Behind the elbow of a handling arm, this part carries a valve block, 124 × 44 mm with M4 screws 112 apart, and a signal distributor, 124 × 58 mm with M4 screws 108 apart. With hoses' fittings and plugs they weigh 0.73 kg. It also holds a cable clamp with two M4 screws 24 mm apart, on the side facing the cables.

The datum is the forearm's roll axis where it leaves the elbow's rear plate. That plate is 4 mm thick and has an 88 mm opening for cables, which must stay free. One of its M4 screws, 74.8 mm to the left and 31 below the axis, may be shared. Lower down, the plate's corner is cut off at 45°: from 50 mm left of the axis, the casting's face is bare between 67 and 105 mm below the axis, where the casting ends, and can be tapped. Under the casting hangs a gearbox that reaches 29.5 mm behind the plate, and further back the top of a motor lies about 155 mm below the axis; both must be cleared. Allow for 4 g in any direction, in oily air. 1,500 are built yearly.

A flat mounting face and a foot at right angles to it make one bend in 5 mm S235, laser cut. At that thickness M4 threads hold in the sheet itself, so the blocks need no nuts.

The face stands 40 to 45 mm left of the axis and runs 178 mm back, with the valve block above the distributor. The foot is 82 mm tall and starts 20 mm below the axis, where it just clears the cable opening.

Two M5 screws hold it 83 mm below the axis, over 4 mm spacers that make up for the rear plate; the third fixing shares the plate's M4 screw. Bracket and load weigh about 1.8 kg. At 4 g that is 71 N, about 100 mm from the foot: 7.1 N m on a section of 82 × 5 mm, or 21 MPa.

CAD program (FreeCAD, mm):

```python
"""Valve bracket.

x points forward, y to the left and z up. The forearm's roll axis runs along x at y = 0, z = 200, and leaves the rear plate at x = 70.
"""

import FreeCAD as App
import Part
from FreeCAD import Vector
from math import cos, radians, sin

CLEARANCE = {4: 4.5, 5: 5.5}
ELBOW_OFFSET = 200
BARREL_BACK = 74
REAR_PLATE_T = 4
RACK_Y, RACK_T, RACK_FOOT = 45, 5, BARREL_BACK - REAR_PLATE_T
# spots on the rear plate are (y, z)
RACK_BOLTS = [(59, 117), (74, 117)]
RACK_TOP_BOLT = (162 / 2 * cos(radians(337.5)), ELBOW_OFFSET + 162 / 2 * sin(radians(337.5)))  # shares a hole of the rear plate
# spots on the face under the blocks are (z, x)
MANIFOLD_BOLTS = [(160, -98), (160, 14)]
IO_BOLTS = [(80, -80), (80, 28)]
RACK_CLAMP = (165, -30)
CLAMP_BOLTS = [(RACK_CLAMP[0], RACK_CLAMP[1] + d) for d in (-12, 12)]


def prism(corners, way, rounded):
    """An outline extruded along way, with its (corner, radius) pairs rounded."""
    solid = Part.Face(Part.makePolygon(corners + corners[:1])).extrude(way)
    for corner, radius in rounded:
        middle = corner + way * 0.5
        edges = [e for e in solid.Edges if (e.CenterOfMass - middle).Length < 0.001]
        solid = solid.makeFillet(radius, edges)
    return solid


# Sheet bent square; its inside radius is one thickness
outside = Vector(RACK_FOOT, RACK_Y - RACK_T, 50)
inside = Vector(RACK_FOOT - RACK_T, RACK_Y, 50)
bracket = prism(
    [Vector(-108, RACK_Y - RACK_T, 50), outside, Vector(RACK_FOOT, 83, 50),
     Vector(RACK_FOOT - RACK_T, 83, 50), inside, Vector(-108, RACK_Y, 50)],
    Vector(0, 0, 196 - 50),
    [(outside, 2 * RACK_T), (inside, RACK_T)])

cuts = [
    prism([Vector(38, 0, 40), Vector(38, 0, 98), Vector(90, 0, 98), Vector(90, 0, 40)],
          Vector(0, 100, 0), [(Vector(38, 0, 98), 3)]),
    prism([Vector(22, 0, 200), Vector(44, 0, 180), Vector(90, 0, 180), Vector(90, 0, 200)],
          Vector(0, 100, 0), [(Vector(44, 0, 180), 3)]),
]

# Clearance holes through the foot
for size, spots in ((5, RACK_BOLTS), (4, [RACK_TOP_BOLT])):
    for y, z in spots:
        cuts.append(Part.makeCylinder(CLEARANCE[size] / 2, RACK_T + 2,
                                      Vector(RACK_FOOT - RACK_T - 1, y, z), Vector(1, 0, 0)))

# M4 threads through the rack
for z, x in MANIFOLD_BOLTS + IO_BOLTS + CLAMP_BOLTS:
    cuts.append(Part.makeCylinder(4 / 2, RACK_T + 2,
                                  Vector(x, RACK_Y - RACK_T - 1, z), Vector(0, 1, 0)))

for tool in cuts:
    bracket = bracket.cut(tool)

result = bracket
Part.show(result)
```
